We need the plate a patient's foot stands on in a walking exoskeleton. The ankle joint is outside the foot, so the plate hangs from one side. Datum: the foot's middle line, level with the ankle axis; y forward, v outward, in mm.

The ankle block stands on the plate from y = -38 to 80 and v = 74 to 115, with 3 mm chamfers round its outer face. Its M5 threads are at (-31, 81), (72, 81) and (-24, 101), fed from below. A fourth M5 screw comes down through the block at (60, 101) and needs a thread in your part. A heel cup 130 wide stands on top, held by M3 screws from above at (-84, 0) and (10, ±57). A rubber tread is bonded underneath.

Support the foot from heel to ball, 90 ahead of the ankle; the toes stay free. The other foot's space begins at v = -99. The load is 500 N down on the middle line. Floors may be damp. 200 a year, the same piece for both feet.

The load hangs 81 mm inboard of the nearest block screws, so bending across the outer side sets the thickness. 500 N x 81 mm is 40.5 N m. Over the 107 mm left beside two screw holes a 5 mm plate sees 40,500 / 446 = 91 MPa, and it bends by under 1 mm. 6061-T6 carries that easily, and its low mass counts at the end of a swinging leg. It is laser-cut, tapped, tumbled and anodised against damp.

The foot area is 130 mm wide, to match the heel cup, and runs from -92 to 104 mm. The heel is rounded by 57 mm and the toe corners by 20 mm. A tab as long as the ankle block reaches out to v = 111. It stops 4 mm short of the block's face, inside its chamfer.

Three 5.5 mm holes take the screws from below; the fourth place is tapped M5, and 5 mm gives it about six turns. Three M3 threads hold the heel cup. All holes go straight through, so turning the plate over makes the other foot.

The part in FreeCAD (millimetres):

```python
"""Sole plate. y is forward and z outward, the brief's v; x runs through the thickness from its middle, and points down on the right foot."""

import FreeCAD as App
import Part
from FreeCAD import Vector

CLEAR = {3: 3.4, 4: 4.5, 5: 5.5, 6: 6.6, 8: 9, 10: 11}
ANKLE_Y = (-38, 80)
ANKLE_U = (-1.1, 13, 40)
BLOCK_SCREWS = [(-31, 6), (72, 6), (-24, 26), (60, 26)]
SOLE = (130, 5)
SOLE_Y = (-92, 104)
SOLE_U = -75
EAST = Vector(1, 0, 0)
BOTH = (-1, 1)


def holes(shape, places, d, depth):
    return shape.cut([Part.makeCylinder(d / 2, depth, Vector(-depth / 2, y, z), EAST) for y, z in places])


def oblong(ys, zs, thickness):
    corner = Vector(-thickness / 2, ys[0], zs[0])
    return Part.makeBox(thickness, ys[1] - ys[0], zs[1] - zs[0], corner)


def round_corners(shape, y, radius):
    """Rounds the edges that run through the thickness at that y."""
    edges = [e for e in shape.Edges
             if abs(e.CenterOfMass.x) < 1e-6 and abs(e.CenterOfMass.y - y) < 1e-6]
    return shape.makeFillet(radius, edges)


HEEL_SCREWS = [(SOLE_Y[0] + 8, 0)] + [(10, s * (SOLE[0] / 2 - 8)) for s in BOTH]


def sole_blank(t):
    """In (forward, outward), about the middle of the foot."""
    half, out = SOLE[0] / 2, ANKLE_U[2] - 4 - SOLE_U
    heel = half - 8
    foot = oblong(SOLE_Y, (-half, half), t)
    foot = round_corners(foot, SOLE_Y[0], heel)
    foot = round_corners(foot, SOLE_Y[1], 20)
    tab = oblong(ANKLE_Y, (0, out), t)
    for y in ANKLE_Y:
        tab = round_corners(tab, y, 4)
    return foot.fuse(tab).removeSplitter()


t = SOLE[1]
sole = sole_blank(t)
sole = holes(sole, [(y, u - SOLE_U) for y, u in BLOCK_SCREWS[:-1]], CLEAR[5], t)
sole = holes(sole, [(BLOCK_SCREWS[-1][0], BLOCK_SCREWS[-1][1] - SOLE_U)], 5, t)
sole = holes(sole, HEEL_SCREWS, 3, t)

result = sole
Part.show(result)
```
